The front caster of a small outdoor robot swivels on two ball bearings, clamped by one bolt. Something must keep the bearings' inner rings apart, so that tightening the bolt does not load the balls.

- Bearings: two 6001, bore 12 mm, inner ring 17.1 mm outside.
- Their outer rings sit against shoulders 14 mm apart.
- An M12 bolt passes through, tightened to 10 kN.
- The housing round it has a bore of 24 mm and does not turn with it.
- The swivel is capped against rain.
- 200 a year.

A plain sleeve is enough, turned and parted from aluminium bar. Its length is nominally 14 mm, equal to the distance between the outer rings' shoulders, so the clamping force goes from ring to ring through metal and not through the balls. That holds only if the sleeve is never the shorter of the two. The bolt squeezes it by 0.02 mm, and ordinary turning can leave the sleeve 0.1 mm short and the housing's shoulders 0.1 mm too far apart. The bolt then draws the inner rings together until they meet the sleeve, which puts some 2 kN on each bearing; along its axis it should take no more than half its static rating of about 2.4 kN. So its ends are faced to a length of 14.02 to 14.04 mm, and the housing's shoulders are held 13.98 to 14.00 mm apart; the bearings' own play takes up the small excess.

The 12.2 mm bore slips over the bolt. The outside is 17 mm, just under the inner ring's 17.1. This uses nearly all of the ring's face, yet touches neither seal nor outer ring, and leaves 3.5 mm to the housing all round.

The section is 110 mm², so 10 kN presses it with 91 MPa. 6061-T6 carries that with ample reserve, and steel would only add weight. Both ends must be square, since they align the inner rings.

The part in OpenSCAD (millimetres):

```openscad
// Swivel spacer.

$fn = 96;

bore = 12.2;
outside = 17;
length = 14;

eps = 0.01;

module sleeve(bore, outside, length) {
    difference() {
        cylinder(d = outside, h = length);
        translate([0, 0, -eps])
            cylinder(d = bore, h = length + 2 * eps);
    }
}

sleeve(bore, outside, length);
```
